- Carries a gripper's gear motor, joins the jaw head to the body and separates the two rooms. 3,000 a year.
- Datum: drive axis on the body's top face, z up.
- Gear motor below: pilot 14 x 1.5 mm; four M2 on a 20 mm circle at 45 degrees; 0.58 N m peak.
- Body: M3 at (24.75, ±12) and (-18.25, ±12); 3 mm dowels, 4 mm proud, at (24.75, 6) and (-18.25, -6).
- Head above: skirt with a 34.5 mm inner radius and three flats at 28.5 mm (0, 120, 240 degrees), 6 mm corners; M3 screws at radius 26 on the same angles. It takes 150 N down.
- Board carrier below: two bent tabs, x = 5.25 to 14.25 and y = ±8 to ±16, inner tip corners bevelled 4.5 mm; M2.5 at (8.75, ±13).
- Pinion, hub 11 mm: its set screw, at z = 3.9, is tightened from +y.
- Racks sweep from z = 5.5.

This plate sets where the head lies relative to the pinion, so its outline, pilot bore and holes are milled in one set-up from 6061-T6. The outline is 0.03 mm smaller all round than the skirt and centres the head.

It is 5 mm thick, which leaves 0.5 mm under the racks. The M3 heads sink 3.2 mm and the M2 heads 2.2 mm, so nothing stands proud. One dowel hole is round and locates the plate. The other is a slot along the line of the two and only stops it turning, so their spacing need not be exact.

A 3 mm channel toward +y lets a straight driver reach the pinion's set screw. Two seats 0.5 mm deep in the underside hold the carrier's tabs square. Two blind pockets take out about 5.5 g and leave a 1.5 mm floor, or 1 mm where they overlap the seats, so the plate still closes the body.

CAD program (CadQuery, mm):

```python
"""Drive plate. Closes the head from below and carries the drive."""

import math
import cadquery as cq

SCREWS = {
    2: dict(pitch=0.4, clear=2.4, bore=4.2, head=3.8, key=1.5, cone=4.5),
    2.5: dict(pitch=0.45, clear=2.9, bore=5.0, head=4.5, key=2.0, cone=5.6),
    3: dict(pitch=0.5, clear=3.4, bore=6.0, head=5.5, key=2.5, cone=6.7),
    4: dict(pitch=0.7, clear=4.5, bore=7.5, head=7.0, key=3.0, cone=9.0),
}
EDGE = 0.3  # broken edges and lead-ins
BODY_X = 53.5
BODY_H = 64
COVER_T = 4.5
HEAD_R = 36
HEAD_FLAT = 30
SKIRT = 1.5
NEST_R = 6
HEAD_SCREW = 3
HEAD_SCREW_R = 26
JAW_ANGLES = (-60, 60, 180)
RACK_FACE = 4
RACK_FLOAT = 0.5
PINION_FACE = 4
PINION_HUB_L = 4
SET_SCREW_LEVEL = 2.4
PLATE_T, PLATE_PLAY = 5, 0.03
PLATE_SCREW = 3
PLATE_SINK = 3.2
PLATE_SCREW_X = 43
PLATE_SCREW_Y = 24
DOWEL_Y = 6
DOWEL_SLIP = 3.03
DOWEL_SLOT = 3.8
POCKET_W, POCKET_DEEP = 13, 3.5
PLATE_POCKETS = [((9, 22.5), -20, 26), ((9, -22.5), 20, 26)]  # middle, angle, length
CHANNEL_W = 3  # way for a straight driver to the pinion's set screw
SEAT_DEEP, SEAT_PLAY, SEAT_R = 0.5, 0.15, 1.5  # seats for the board carrier's tabs
PILOT_D = 14
DRIVE_SCREW = 2
DRIVE_SCREW_CIRCLE = 20
DRIVE_SINK = 2.2
BRACKET_X = 9.5
BRACKET_T = 1.5
BRACKET_FLANGE = 9
BRACKET_W = 32
NOTCH_W = 16
TAB_BEVEL = 4.5
BRACKET_SCREW = 2.5
BRACKET_SCREW_X = 5.5
BRACKET_SCREW_Y = 26
BODY_TOP = COVER_T + BODY_H
AXIS_X = BODY_X / 2 - HEAD_FLAT
RACK_LEVEL = BODY_TOP + PLATE_T + RACK_FLOAT
PINION_LEVEL = RACK_LEVEL + (RACK_FACE - PINION_FACE) / 2 - PINION_HUB_L
PINION_PHASE = JAW_ANGLES[-1] - 90  # a tooth points at each rack, and the set screw along the plate's channel
CHANNEL_FLOOR = PINION_LEVEL + SET_SCREW_LEVEL - CHANNEL_W / 2 - BODY_TOP


def grid(across, along, about=(0, 0)):
    return [(about[0] + i * across / 2, about[1] + k * along / 2) for i, k in ((-1, -1), (1, -1), (1, 1), (-1, 1))]


def polar(radius, angle):
    return radius * math.cos(math.radians(angle)), radius * math.sin(math.radians(angle))


PLATE_SCREWS = grid(PLATE_SCREW_X, PLATE_SCREW_Y)
DOWELS = [(k * PLATE_SCREW_X / 2, k * DOWEL_Y) for k in (-1, 1)]
BRACKET_SCREWS = [(BRACKET_SCREW_X, k * BRACKET_SCREW_Y / 2) for k in (-1, 1)]
HEAD_SCREWS = [polar(HEAD_SCREW_R, a + 60) for a in JAW_ANGLES]
DRIVE_SCREWS = [polar(DRIVE_SCREW_CIRCLE / 2, 45 + 90 * k) for k in range(4)]


def about_axis(points):
    """Places in the body's plan, measured from the drive axis."""
    return [(x - AXIS_X, y) for x, y in points]


def head_blank(height, inset, corner):
    triangle = (
        cq.Workplane("XY")
        .polygon(3, 4 * (HEAD_FLAT - inset))
        .extrude(height)
        .rotate((0, 0, 0), (0, 0, 1), 60)
    )
    disc = cq.Workplane("XY").circle(HEAD_R - inset).extrude(height)
    return triangle.intersect(disc).edges("|Z").fillet(corner)


def plate_pockets():
    pockets = cq.Workplane("XY")
    for middle, angle, length in PLATE_POCKETS:
        pocket = (
            cq.Workplane("XY", origin=(*middle, PLATE_T))
            .slot2D(length, POCKET_W, angle)
            .extrude(-POCKET_DEEP)
        )
        pockets = pockets.add(pocket)
    return pockets.combine()


def carrier_seats():
    """The seats of the board carrier's two tabs, about the drive axis."""
    tip, back = BRACKET_X + BRACKET_T - BRACKET_FLANGE - SEAT_PLAY - AXIS_X, BRACKET_X + BRACKET_T + SEAT_DEEP - AXIS_X
    inner, outer = NOTCH_W / 2 - SEAT_PLAY, BRACKET_W / 2 + SEAT_PLAY
    return (
        cq.Workplane("XY")
        .polyline([(tip, inner + TAB_BEVEL), (tip + TAB_BEVEL, inner), (back, inner), (back, outer), (tip, outer)])
        .close()
        .extrude(SEAT_DEEP)
        .edges("|Z")
        .fillet(SEAT_R)
        .mirror("XZ", union=True)
    )


def dowel_slot():
    """One dowel locates the plate; the other, in a slot along the line of the two, clocks it."""
    return (
        cq.Workplane("XY")
        .center(*about_axis(DOWELS)[1])
        .slot2D(DOWEL_SLOT, DOWEL_SLIP, math.degrees(math.atan2(2 * DOWEL_Y, PLATE_SCREW_X)))
        .extrude(PLATE_T)
    )


top = cq.Workplane("XY", origin=(0, 0, PLATE_T))
channel = (
    cq.Workplane("XY", origin=(0, 0, CHANNEL_FLOOR))
    .box(HEAD_R, CHANNEL_W, PLATE_T, centered=(False, True, False))
    .rotate((0, 0, 0), (0, 0, 1), PINION_PHASE)
)

plate = (
    head_blank(PLATE_T, SKIRT + PLATE_PLAY, NEST_R)
    .copyWorkplane(top)
    .pushPoints([(0, 0)])
    .hole(PILOT_D)
    .faces(">Z")
    .edges()
    .chamfer(EDGE)
    .copyWorkplane(top)
    .pushPoints(about_axis(DOWELS)[:1])
    .hole(DOWEL_SLIP)
    .cut(dowel_slot())
    .faces("<Z")
    .edges()
    .chamfer(EDGE)
    .cut(plate_pockets())
    .cut(channel)
    .cut(carrier_seats())
)
for size, sink, places in ((PLATE_SCREW, PLATE_SINK, about_axis(PLATE_SCREWS)), (DRIVE_SCREW, DRIVE_SINK, DRIVE_SCREWS)):
    plate = (
        plate.copyWorkplane(top)
        .pushPoints(places)
        .cboreHole(SCREWS[size]["clear"], SCREWS[size]["bore"], sink)
    )
plate = plate.copyWorkplane(top).pushPoints(HEAD_SCREWS).hole(HEAD_SCREW)
plate = plate.copyWorkplane(top).pushPoints(about_axis(BRACKET_SCREWS)).hole(BRACKET_SCREW)

result = plate
```
